- Spreads the pull of the screws that bolt a thin gear cup to a robot's output flange.
- Cup boss: alloy steel, 32 mm outside, 16 mm bore, eight 5.5 mm holes on a 24 mm circle.
- Screws: M5 cap screws, class 12.9, heads 8.5 mm across and 5 mm high, threaded into the flange below.
- Above the boss: 12 mm to the screw head on the end of the turning motor shaft.
- Torque through the joint: 50 N·m peak, both ways, carried by friction alone.
- In grease, inside a sealed housing.
- Needed: 300 a year.

Friction has to carry 50 N·m at 12 mm radius. Grease may get between the faces, so I count on a coefficient of only 0.1: each of the eight screws must pull at least 50 / (8 × 0.1 × 0.012) = 5.2 kN. I tighten them to about 9 kN, good for 86 N·m.

A screw head's flat seat is about 8 mm across, so at 9 kN it presses with about 340 MPa on the ring round its hole. The cup's alloy steel would stand that, but eight separate heads would clamp its boss unevenly, so one common washer takes the pull and spreads it over the whole boss, at about 170 MPa on average. C45 stands the pressure.

The washer has the boss's outline, 32 mm outside and 16 mm inside, which leaves 1.25 mm of steel on either side of each hole. At 3 mm thick, with 5 mm heads on top, it keeps 4 mm clear of the motor shaft's screw. It is turned, drilled in a jig so that all eight holes line up, and blackened.

CAD program (CadQuery, mm):

```python
"""Flexspline washer."""

import cadquery as cq

CLEAR = {3: 3.4, 4: 4.5, 5: 5.5, 6: 6.6, 8: 9, 10: 11}

CUP_PILOT = 16
CUP_BOSS = 32
CUP_SCREWS = 24, 8  # circle diameter, count
CUP_WASHER_T = 3

diameter, count = CUP_SCREWS

washer = (
    cq.Workplane("XY")
    .circle(CUP_BOSS / 2)
    .circle(CUP_PILOT / 2)
    .extrude(CUP_WASHER_T)
    .faces(">Z")
    .workplane(origin=(0, 0, CUP_WASHER_T))
    .polarArray(diameter / 2, 0, 360, count)
    .hole(CLEAR[5])
)

result = washer
```
